In the swing joint of a prosthetic thumb, this washer passes the force of three disc springs to a friction lining. The lining is phenolic, 11.8 mm outside and 6.3 inside, and doesn't turn. The shaft is 5.96 mm with two flats 4.76 apart, turns with the thumb, and ends 7.5 mm beyond the lining's face. The springs are 12.5 x 6.2 mm, 2.46 high in all when pressed, and stand on the washer with their outer rim. A 3 mm nut follows and must be fully on the shaft. The springs press with 540 N, and the lining drags with about 0.6 N m, which must not reach the nut. It sits in a closed, lightly greased hand. The product needs one, so 300 are made a year.

If the washer could stay behind when the thumb swings, the drag would pass through the springs and work the nut loose. So its hole has two flats, 4.8 mm apart in a 6.2 mm round, and it turns with the shaft.

The flats touch near their ends, at most 3.6 mm apart, so 0.6 N m press there with at least 160 N on a narrow edge. That and the rubbing face ask for a hard material: stainless 420, hardened.

The outside is 13 mm, which backs the whole lining and gives the springs' 12.5 mm rim a full seat. On the shaft, 7.5 less springs and nut leaves 2 mm. I use 1.5, so the shaft still stands 0.5 mm out of the nut. The washer is turned and parted from bar, then broached for the flats before hardening.

The part in CadQuery (millimetres):

```python
"""Keyed washer."""

import cadquery as cq

SIDE_PLAY = 0.1
SWING_D = 6
SWING_FLATS = 4.8
KEYED_WASHER_D = 13
KEYED_WASHER_T = 1.5


def swing_flats(depth):
    """The hole that keys the washer to the thumb's shaft."""
    flats = cq.Workplane("XY").rect(SWING_FLATS, SWING_D + 1).extrude(depth)
    return cq.Workplane("XY").circle(SWING_D / 2 + SIDE_PLAY).extrude(depth).intersect(flats)


washer = (
    cq.Workplane("XY")
    .circle(KEYED_WASHER_D / 2)
    .extrude(KEYED_WASHER_T)
    .cut(swing_flats(KEYED_WASHER_T))
)

result = washer
```
